We need the top of a small toy robot's head. Heights are from the floor, y runs back from the neck's axis, all in mm.

It sits on the lower shell at z 60.3, where the head is about 41.6 wide and 34.6 deep, and the two must run into each other smoothly. Screws come up through the lower shell at x ±12, y 6.5; its sockets there are 0.8 deep and take a 3.6 post. The lower shell also carries oval ears, 6 × 7, centred on z 59.5, which stand up past the joint.

A dark visor fills the face: 34.4 wide at the joint, its top at z 69, dipping to z 67 over the middle 6. Its flange lies behind the shell and ends at y -7.8; it must not be pushed in. An upright board, 25 wide and 1 thick, stands at y -4.4 to -5.4 with its top edge at z 67.3.

The whole toy may be 85 high. 200,000 a year, white, handled by small children.

A closed dome over a visor and a board can trap both, so neither needs a fastener. The shell is ABS, injection-moulded with a 1.3 mm wall, which thins to 1.1 mm at the crown and to 0.76 mm under the small recess there, and pulled upward. The face opening and the ear notches run out at the joint, so the core fills them and no slide is needed.

Two posts, 3.6 mm across, reach 0.8 mm below the joint into the lower shell's sockets. They locate the shell before the screws bite in 1.35 mm pilots.

Four ribs hang from the roof. All stop 0.15 mm behind the visor's flange, so a poke at the face lands on them. The outer two reach down to z 65.8 and are slotted, which holds the top 1.5 mm of the board. The opening's outer edge is rounded by 0.4 mm for small fingers. The crown ends at z 75, well inside the height allowed.

CAD program (FreeCAD, mm):

```python
"""Upper head shell."""

import math
import FreeCAD as App
import Part
from FreeCAD import Vector

WALL = 1.2
RIB = 1
PLAY = 0.1
LEAD_IN = 0.3
DRAFT = 1  # degrees
LEAN = math.tan(math.radians(DRAFT))
SIDES = (1, -1)  # the robot's left, then its right
SCREW_D = 1.7
PILOT_D, PILOT_DEPTH, POST_D = 1.35, 7, 3.6
WELL_SOCKET = 0.8
HEAD_W, HEAD_D = 41.6, 34.6
HEAD_MID, CROWN, CHIN = 59.5, 75, 47.6
HEAD_FULL = (2.55, 2.5, 2.9)  # how full its curves are: in plan, above and below its widest line (2 is an ellipse)
HEAD_WALL = 1.3
HEAD_SEAM = 60.3
EAR_H, EAR_D, EAR_ROOT, EAR_X = 7, 6, 19.5, 22.2
CROWN_RECESS = (3.4, 3, 0.4)
BROW = [(3, 67.2), (4.6, 69.2)]  # the notch, from its foot up
WINDOW = [(9.5, 69.2), (13.5, 68.2), (16.3, 65.3), (17.3, 60.3), (16.9, 56.3), (14.6, 53.6), (8, 51.6), (0, 51.1)]  # on round the visor
WINDOW_CORNER, WINDOW_EDGE = 0.8, 0.4
VISOR_END = -7.8
VISOR_STOP_X, VISOR_STOP_Z = 3.5, 69.5  # ribs behind its rim
EYE_X, EYE_Z = 7.6, 60.8
EYE_BOARD_W, EYE_BOARD_H, EYE_BOARD_T, EYE_BOARD_Y = 25, 13, 1, -4.4
BOARD_PLAY = 0.3  # round a board in its slots
HEAD_SCREW = (12, 6.5)


def polar(r, angle):
    return r * math.cos(math.radians(angle)), r * math.sin(math.radians(angle))


def both(shape):
    """A left-hand shape and its right-hand twin."""
    return [shape, shape.mirror(Vector(0, 0, 0), Vector(1, 0, 0))]


HEAD_JOINTS = [Vector(s * HEAD_SCREW[0], HEAD_SCREW[1], HEAD_SEAM - WELL_SOCKET) for s in SIDES]


def posts(joints, length):
    height = length + WELL_SOCKET
    return [Part.makeCone(POST_D / 2, POST_D / 2 + 0.6 * LEAN * height, height, at) for at in joints]


def pilots(joints, depth=PILOT_DEPTH):
    cones = []
    for at in joints:
        cones.append(Part.makeCone(PILOT_D / 2, PILOT_D / 2 - 0.6 * LEAN * depth, depth, at))
        cones.append(Part.makeCone(SCREW_D / 2, PILOT_D / 2, 0.3, at))
    return cones


def rounded(angle, full):
    """A point of the unit superellipse."""
    c, s = polar(1, angle)
    size = (abs(c) ** full + abs(s) ** full) ** (1 / full)
    return c / size, s / size


def oval(z, a, b, full):
    points = [Vector(a * u, b * v, z) for u, v in (rounded(90 + 15 * k, full) for k in range(24))]
    curve = Part.BSplineCurve()
    curve.interpolate(Points=points, PeriodicFlag=True, Parameters=[float(k) for k in range(25)])
    return Part.Wire([curve.toShape()])


def head_body(sunk=0.0):
    """The head's skin, or a smaller body that far inside it at the sides, and 0.85 of that at top and bottom."""
    rows = []
    for angle in range(-81, 82, 9):
        size, rise = rounded(angle, HEAD_FULL[1 if angle > 0 else 2])
        high = (CROWN - HEAD_MID if angle > 0 else HEAD_MID - CHIN) - 0.85 * sunk
        rows.append(oval(HEAD_MID + high * rise, (HEAD_W / 2 - sunk) * size, (HEAD_D / 2 - sunk) * size, HEAD_FULL[0]))
    return Part.makeLoft(rows, True, False, False, 8)


def window_outline(y, grow):
    wide, high = 1 + grow / WINDOW[3][0], 1 + 2 * grow / (WINDOW[0][1] - WINDOW[-1][1])
    foot, top = (Vector(x - grow, y, z + grow) for x, z in BROW)
    bow = [top, *(Vector(x * wide, y, HEAD_SEAM + (z - HEAD_SEAM) * high) for x, z in WINDOW)]
    other = lambda p: Vector(-p.x, p.y, p.z)
    curve = Part.BSplineCurve()
    curve.interpolate(Points=[*bow, *map(other, bow[-2::-1])])
    edge = curve.toShape()
    first, last = curve.FirstParameter, curve.LastParameter

    # the round between the notch's side and the bow: its centre is one radius from each
    r = WINDOW_CORNER
    back = Vector(0, 1, 0)
    side = (top - foot).normalize()
    side_in = back.cross(side)
    low, up = first, first + 0.1 * (last - first)
    for _ in range(60):
        t = (low + up) / 2
        bow_in = back.cross(edge.tangentAt(t))
        centre = edge.valueAt(t) + bow_in * r
        if (centre - top).dot(side_in) < r:
            low = t
        else:
            up = t
    top_round = [centre - side_in * r, centre - (side_in + bow_in).normalize() * r, edge.valueAt(t)]

    # the round at the notch's foot
    inward = Vector(-1, 0, 0)
    half = side.getAngle(inward) / 2
    reach = r / math.tan(half)
    middle = (side + inward).normalize() * (r / math.sin(half) - r)
    foot_round = [foot + inward * reach, foot + middle, foot + side * reach]

    top_twin = [other(p) for p in reversed(top_round)]
    foot_twin = [other(p) for p in reversed(foot_round)]
    return Part.Wire([
        curve.toShape(t, last - (t - first)),
        Part.Arc(*top_twin).toShape(),
        Part.makeLine(top_twin[-1], foot_twin[0]),
        Part.Arc(*foot_twin).toShape(),
        Part.makeLine(foot_twin[-1], foot_round[0]),
        Part.Arc(*foot_round).toShape(),
        Part.makeLine(foot_round[-1], top_round[0]),
        Part.Arc(*top_round).toShape(),
    ])


def window():
    """The visor's opening, which widens toward the back."""
    return Part.makeLoft([window_outline(-24, -0.2), window_outline(-2, 0.18)], True, True)


def helmet():
    """The head's skin with the window cut, and its edge rounded."""
    part = head_body().cut(window())
    skin = max(part.Faces, key=lambda f: f.Area)
    return part.makeFillet(WINDOW_EDGE, [e for e in skin.Edges if e.CenterOfMass.y < VISOR_END])


def ears(grow=0.0):
    root = EAR_ROOT - 20 * grow
    outline = Part.Ellipse(
        Vector(root, 0, HEAD_MID + EAR_H / 2 + grow),
        Vector(root, EAR_D / 2 + grow, HEAD_MID),
        Vector(root, 0, HEAD_MID),
    )
    ear = Part.Face(Part.Wire([outline.toShape()])).extrude(Vector(EAR_X - root, 0, 0))
    return both(ear)


def face_rib(x, wide, z):
    """A rib from z toward the roof. The visor's rim stops on its front; the longer ones are slotted for the eye board."""
    front, back = VISOR_END + 1.5 * PLAY, EYE_BOARD_Y + BOARD_PLAY / 2 + WALL
    height = 9

    def outline(level, grow):
        x0, x1 = x - wide / 2 - grow, x + wide / 2 + grow
        y0, y1 = front - grow, back + grow
        return Part.makePolygon([
            Vector(x0, y0, level), Vector(x1, y0, level), Vector(x1, y1, level), Vector(x0, y1, level), Vector(x0, y0, level),
        ])

    grow = height * math.tan(math.radians(0.6 * DRAFT))
    rib = Part.makeLoft([outline(z, 0), outline(z + height, grow)], True, True)
    edges = [e for e in rib.Edges if abs(e.CenterOfMass.z - z) < 0.01 and abs(e.CenterOfMass.y - front) < 0.01]
    return both(rib.makeChamfer(2 * LEAD_IN, edges))


def eye_board_room():
    wide, thick, high = EYE_BOARD_W + BOARD_PLAY, EYE_BOARD_T + BOARD_PLAY, EYE_BOARD_H + BOARD_PLAY
    corner = Vector(-wide / 2, EYE_BOARD_Y - EYE_BOARD_T / 2 - thick / 2, EYE_Z - high / 2)
    return Part.makeBox(wide, thick, high, corner)


inside = [
    *posts(HEAD_JOINTS, 16),
    *face_rib(EYE_X + 2, RIB, EYE_Z + EYE_BOARD_H / 2 - 1.5),
    *face_rib(VISOR_STOP_X, RIB, VISOR_STOP_Z),
]
limit = head_body(HEAD_WALL / 2)
inside = [shape.common(limit) for shape in inside]

shell = helmet().cut(head_body(HEAD_WALL))
shell = shell.cut(Part.makeBox(60, 60, 30, Vector(-30, -30, HEAD_SEAM - 30)))
for ear in ears(PLAY):
    shell = shell.cut(ear)
for shape in inside:
    shell = shell.fuse(shape)
for tool in [*pilots(HEAD_JOINTS), eye_board_room()]:
    shell = shell.cut(tool)
recess_w, recess_d, recess_depth = CROWN_RECESS
shell = shell.cut(Part.makeBox(recess_w, recess_d, 1, Vector(-recess_w / 2, -recess_d / 2, CROWN - recess_depth)))

result = shell
Part.show(result)
```
